Closes the underside of a spray drone's nose, below a removable canopy, and carries a camera.

Datum: middle of the front cross beam's front face, at its mid-height. Distances are forward, sideways and up.

- The beam has M4 threads 14 mm up, at the middle and 90 mm to each side.
- Outline shared with the canopy, on each side: 119 forward at 66 out, 93 forward at 154 out, 8 forward at 175 out, with corner radii of 70, 40 and 60.
- The canopy's lower edge is at height 0 beyond 93 forward, and at -16 behind 81.
- Underside flush with the frame's, at -33.
- Cables enter the open ends of the side beams, 145 to 175 out.
- A camera on its hanger, 0.15 kg, is screwed on at 30 and 48 forward on the middle line.
- Two 4 mm leads leave downward near 13 forward in the middle, and 23 forward at 120 out on the left, looking forward.
- Pesticide, hosing, stones.

2,000 a year.

A tub with a curved outline and a stepped rim is a moulding, and 2,000 a year carry a simple two-part tool. PA6 with 30 % glass is stiff enough for the camera at a wall of 2.2 mm.

The walls lean outward as they rise, 3 degrees in front and along the sides, 1 degree on the sides' last 8 mm and 0.6 at the rear, so the tub leaves the core without slides. The rim follows the canopy's edge: high in front, then down by 16 mm along the sides.

At the back a wall rises to 24 mm against the cross beam, and three M4 screws hold it there. These holes lie across the draw, so they are drilled afterwards in a jig, which saves slides in the tool. Both rear corners are cut away down to -24 mm, where the cables enter the side beams.

The floor has two 4.5 mm holes for the camera's hanger and two 9 mm holes that take grommets for the leads. Outer edges are rounded to 4 mm.

Screws and grommets fill those four holes. With no others, water and pesticide can stand 6.8 mm deep before they spill over the cut corners toward the side beams. So the floor also has two 4 mm drain holes, 49 mm forward and 80 mm to each side; they lie along the draw and need no slides.

The part in FreeCAD (millimetres):

```python
"""Nose tray. The origin is the middle of the frame: the brief's datum lies at y = -327, forward is -y, left is +x and up is +z."""

import FreeCAD as App
import Part
from FreeCAD import Vector
from math import cos, radians, sin

CLEAR = {3: 3.4, 4: 4.5, 5: 5.5, 6: 6.6, 8: 9}
BEAM_W = 30
BEAM_H = 60
BEAM_X, CROSS_Y = 160, 312
BAY_X, SIDE_X, END_Y = BEAM_X - BEAM_W / 2, BEAM_X + BEAM_W / 2, CROSS_Y + BEAM_W / 2
PLATE_T = 3
FRAME_TOP = BEAM_H / 2 + PLATE_T
TRAY_SCREW_XS, TRAY_SCREW_Z = (-90, 0, 90), 14
COVER_RIM = 0
COVER_SKIRT = -16
TRAY_WALL = 2.2
NOSE_Y = -446
NOSE_PLAN, NOSE_ROUNDS = [(0, NOSE_Y), (66, NOSE_Y), (154, -420), (SIDE_X, -335)], (70, 40)
HANGER_SCREW_YS = (-357, -375)
NOSE_GROMMETS, GROMMET_HOLE = [(0, -340), (120, -350)], 9  # camera and radar leads
DRAINS, DRAIN_D = [(x, -376) for x in (-80, 80)], 4
SIDES = (1, -1)


def wall_over(a, b, z, lean):
    """The facet over the plan line a to b at height z, as a point and a normal to the right of the line; it leans inward by that angle as it rises."""
    out = Vector(b[1] - a[1], a[0] - b[0], 0).normalize()
    return Vector(*a, z), out * cos(radians(lean)) + Vector(0, 0, sin(radians(lean)))


def both_sides(planes):
    return [*planes, *((Vector(-p.x, p.y, p.z), Vector(-n.x, n.y, n.z)) for p, n in planes if abs(n.x) > 1e-6)]


def faceted(planes, inset, blend, rounds):
    """The body that the facets bound, its edges blended; with an inset, the room inside a wall of that thickness. The upright corners (x, y, radius) in rounds are rounded first."""
    bottom, top = -FRAME_TOP + inset, 60 - inset
    part = Part.makeBox(600, 400, top - bottom, Vector(-300, -600, bottom))
    for point, normal in planes:
        outside = Part.makeBox(2000, 2000, 2000, Vector(-1000, -1000, 0))
        outside.Placement = App.Placement(point - normal * inset, App.Rotation(Vector(0, 0, 1), normal))
        part = part.cut(outside)
    for x, y, radius in rounds:
        corner = Part.Vertex(x, y, 0)
        edge = min(part.Edges, key=lambda e: e.distToShape(corner)[0])
        part = part.makeFillet(radius - inset, [edge])
    # the bottom and top outlines, and the upright corners that are still sharp
    creases = [e for e in part.Edges if e.BoundBox.ZLength < 1 or e.CenterOfMass.y > -370]
    return part.makeFillet(blend - inset, creases)


NOSE_CORNERS = [(side * x, y, radius) for (x, y), radius in zip(NOSE_PLAN[1:], NOSE_ROUNDS) for side in SIDES]


def below_seam(top):
    """All that lies under the seam between the nose cover and its tray."""
    seam = [(600, COVER_RIM), (420, COVER_RIM), (408, COVER_SKIRT), (END_Y + 9, COVER_SKIRT), (END_Y + 4, top), (100, top), (100, -200), (600, -200)]
    points = [Vector(-300, -y, z) for y, z in seam]
    return Part.Face(Part.makePolygon(points + points[:1])).extrude(Vector(600, 0, 0))


def tray_body(inset=0):
    walls = [wall_over(a, b, COVER_SKIRT, -3) for a, b in zip(NOSE_PLAN, NOSE_PLAN[1:])]
    side = wall_over((SIDE_X, 0), (SIDE_X, 1), COVER_SKIRT, -1)
    back = wall_over((1, -END_Y), (0, -END_Y), BEAM_H / 2 - 6, -0.6)
    return faceted(both_sides([*walls, side, back]), inset, 4, NOSE_CORNERS)


def tray():
    tub = tray_body().cut(tray_body(TRAY_WALL))
    tub = tub.common(below_seam(BEAM_H / 2 - 6))
    for side in SIDES:  # cables pass into the side beams
        tub = tub.cut(Part.makeBox(40, 24, 80, Vector(side * (BAY_X + 18) - 20, -END_Y - 12, COVER_SKIRT - 8)))
    return tub


def moulded_nose_tray():
    holes = [(0, y, CLEAR[4]) for y in HANGER_SCREW_YS]
    holes += [(x, y, GROMMET_HOLE) for x, y in NOSE_GROMMETS]
    holes += [(x, y, DRAIN_D) for x, y in DRAINS]
    tub = tray()
    for x, y, diameter in holes:
        tub = tub.cut(Part.makeCylinder(diameter / 2, 10, Vector(x, y, -FRAME_TOP - 5)))
    return tub


tub = moulded_nose_tray()
for x in TRAY_SCREW_XS:
    tub = tub.cut(Part.makeCylinder(CLEAR[4] / 2, 10, Vector(x, -END_Y - 5, TRAY_SCREW_Z), Vector(0, 1, 0)))

result = tub.removeSplitter()
Part.show(result)
```
